This wall closes the front of a battery vehicle's body and lets in air for the charger and the batteries. Measured from the vehicle's centreline, its rear datum and the floor, it stands between side walls with inner faces at x = ±283 and ends flush with them at y = 1,160. The floor plate behind it ends at y = 1,157 and lies from z = 271 to 283.7. Above, a cover plane falls forward at 13.5° and passes y = 1,160 at z = 460; the wall must stay under it. At least 35 cm² of opening is wanted, too narrow for a finger. A bumper ahead takes all knocks. The air is dry and dusty; we need 150 a year.

With no knocks to take, the wall only has to close the box and hold the sides apart. I cut it flat from 3 mm S235 by laser, which welds readily to plate and sides.

It is 566 wide and stands in front of the floor plate's edge, flush with its underside at z = 271, so the joint can be welded from outside. Its top is level at z = 459, 1 mm under the cover's plane.

Air enters through fifteen upright slots of 5 x 60 at 15 pitch. Together they open 44 cm², and 5 mm keeps fingers out. They begin 21 mm above the floor plate. The laser cuts them in the same run as the outline.

The model, in CadQuery:

```python
"""Front wall."""

import math
import cadquery as cq


def tan(degrees):
    return math.tan(math.radians(degrees))


GA11 = 3.04
EDGE_BREAK = 0.3  # brushed onto the outer sheets that are too large for the tumbler
VENT, VENT_PITCH = (5, 60), 15  # slots for air, too narrow for a finger
BODY_X, FRONT_Y = 286, 1160  # half width
INNER_X = BODY_X - GA11
DECK_Z = 271
TOP_Z = 632
SLOPE_Y = 445
SLOPE_ANGLE = 13.5
FRONT_VENTS = [(k * VENT_PITCH, 335) for k in range(-7, 8)]

wall_top = TOP_Z - (FRONT_Y - SLOPE_Y) * tan(SLOPE_ANGLE) - 1

vents = cq.Sketch().push(FRONT_VENTS).rect(*VENT).reset().vertices().fillet(2)

wall = (
    cq.Workplane("XZ", origin=(0, FRONT_Y, 0))
    .moveTo(0, (DECK_Z + wall_top) / 2)
    .rect(2 * INNER_X, wall_top - DECK_Z)
    .extrude(GA11)
)
wall = wall.cut(
    cq.Workplane("XZ", origin=(0, FRONT_Y, 0)).placeSketch(vents).extrude(GA11)
)

# the outline and the vents, on both sides of the sheet
result = wall.faces("|Y").edges().chamfer(EDGE_BREAK)
```
